This is the top plate of a round tube rack. It keeps the mouths of 95 test tubes in line, so that a sensor and a dripping outlet find them. Datum: bowl axis, underside of the plate.
- Tubes of 10 to 18 mm; each is pressed toward the axis with up to 2 N by a spring further down. Whatever its diameter, its centre must stay at its place's angle.
- Places: the first at radius 126, −8.5°, each next one 21.2 mm on, counter-clockwise. From 230° in each turn the row moves smoothly inward by 27.5 mm over 155°, down to radius 43.5.
- The plate rests on a column step, radius 26.3 to 27.5, and a wall step, 141.5 to 143.6.
- Lugs at 52, 142, 232 and 322° are 1.7, 2.8, 2.8 and 3.9 mm wide, inner faces at radius 138.4. Only one position may fit.
- Lifts out for washing; buffer spills.
- 2,000 a year.

A round hole would let a 10 mm tube wander by 4.25 mm to either side. So each of the 95 openings is an 18.5 mm circle that narrows toward the axis into a vee with a round bottom of 5.2 mm radius, set 5.3 mm inward. The spring pushes every tube into the vee, which centres it sideways.

At a pitch of 21.2 mm the webs between openings are 2.7 mm wide. A 0.4 mm chamfer on top leads the tubes in and still leaves 1.9 mm.

The plate is 3 mm thick, in polypropylene for the buffer and the washing. With 190,000 identical openings a year, a mould pays. But 95 cores without draft would grip the plate. So openings, bore and notches widen toward the top by 0.6°, and the rim narrows by as much; that is 0.03 mm a side, which every fit here can spare.

It centres on the column with 0.3 mm a side and stays 1 mm clear of the wall, so a difference in shrinkage can't jam it. Four notches of matching widths fit the lugs; the narrowest has 0.5 mm of play and sets the angle.

The model, in build123d:

```python
"""Tube guide. Each hole narrows toward the centre, so that a tube of 10 to 18 mm lies in a vee."""

import math
from build123d import *

LUG_ANGLE, LUG_R, LUG_WIDTHS = 52, 138.5, (2, 3.1, 3.1, 4.2)  # nominal: level with this plate the lugs are 0.3 mm narrower and reach in 0.1 mm further; by their widths the plate goes in one way round and one way up
RACK_PLAY, KEY_PLAY, LUG_PLAY = 1, 0.5, 0.8  # the plate centres on the column and the narrowest lug clocks it; radially it stands clear of wall and lugs
GUIDE_T = 3
DRAFT = 0.6  # degrees; openings, bore and notches widen toward the top, and the rim narrows
FLARE = GUIDE_T * math.tan(math.radians(DRAFT))  # what the draft comes to on each side
GUIDE_R = 142.6
GUIDE_BORE = 26.6
TUBES, TUBE_PITCH, TUBE_HOLE, SEAT_D, SEAT_OFFSET = 95, 21.2, 18.5, 10.4, 5.3
SPIRAL_R, SPIRAL_STEP, SPIRAL_START, CROSSOVER = 126, 27.5, -8.5, (230, 155)  # the row steps inward over 155 degrees of each turn


def raised(outline, z0, z1, draft=0.0, place=Location(), mode=Mode.ADD):
    """Extrudes a sketch that lies at z0 to z1, narrowing by the draft."""
    faces = [f if f.normal_at().Z * (z1 - z0) > 0 else -f for f in outline.faces()]
    extrude([f.moved(place * Pos(0, 0, z0)) for f in faces], amount=abs(z1 - z0), taper=draft, mode=mode)


def hull(circles):
    """The outline of a taut band round (x, y, radius) circles, which are listed counter-clockwise."""
    spans = []
    for (x0, y0, r0), (x1, y1, r1) in zip(circles, circles[1:] + circles[:1]):
        out = math.atan2(y1 - y0, x1 - x0) - math.acos((r0 - r1) / math.hypot(x1 - x0, y1 - y0))
        spans.append([(x + r * math.cos(out), y + r * math.sin(out)) for x, y, r in ((x0, y0, r0), (x1, y1, r1))])
    with BuildSketch() as outline:
        with BuildLine():
            for (a, b), (c, _) in zip(spans, spans[1:] + spans[:1]):
                TangentArc(b, c, tangent=Line(a, b) % 1)
        make_face()
    return outline.sketch


CUT = Mode.SUBTRACT


def spiral():
    """Radius and angle of each tube place: four rows, joined by smooth crossovers."""
    places, angle = [(SPIRAL_R, SPIRAL_START)], SPIRAL_START
    while len(places) < TUBES:
        angle += 0.02
        turns, rest = divmod(angle - CROSSOVER[0], 360)
        rows = turns + (1 - math.cos(math.pi * min(rest / CROSSOVER[1], 1))) / 2
        r, (r0, a0) = SPIRAL_R - SPIRAL_STEP * min(max(rows, 0), 3), places[-1]
        if r * r + r0 * r0 - 2 * r * r0 * math.cos(math.radians(angle - a0)) >= TUBE_PITCH ** 2:
            places.append((r, angle))
    return places


def lug_notches(lug_r, wider):
    """A plate's notches, at a height where the lugs reach in to lug_r and are so much wider than their named sizes."""
    with BuildSketch() as notches:
        for k, width in enumerate(LUG_WIDTHS):
            with PolarLocations(lug_r - RACK_PLAY + 5, 1, LUG_ANGLE + 90 * k):
                Rectangle(10, width + wider + (LUG_PLAY if k else KEY_PLAY))
    return notches.sketch


def tube_places():
    return [Rot(0, 0, angle) * Pos(r, 0) for r, angle in spiral()]


with BuildPart() as seat:
    raised(hull([(0, 0, TUBE_HOLE / 2), (-SEAT_OFFSET, 0, SEAT_D / 2)]), GUIDE_T, 0, DRAFT)
    raised(hull([(0, 0, TUBE_HOLE / 2 + 0.4), (-SEAT_OFFSET, 0, SEAT_D / 2 + 0.4)]), GUIDE_T, GUIDE_T - 0.6, 45)
with BuildPart() as guide:
    # Rim, bore and notches have their named sizes at the underside, where column and lugs are widest
    with BuildSketch(Plane.XZ):
        Polygon((GUIDE_BORE, 0), (GUIDE_R, 0), (GUIDE_R - FLARE, GUIDE_T), (GUIDE_BORE + FLARE, GUIDE_T), align=None)
    revolve(axis=Axis.Z)
    raised(lug_notches(LUG_R - 0.1 - FLARE, 2 * FLARE - 0.3), GUIDE_T, 0, DRAFT, mode=CUT)
    with Locations(*tube_places()):
        add(seat.part, mode=CUT)

result = guide.part
```
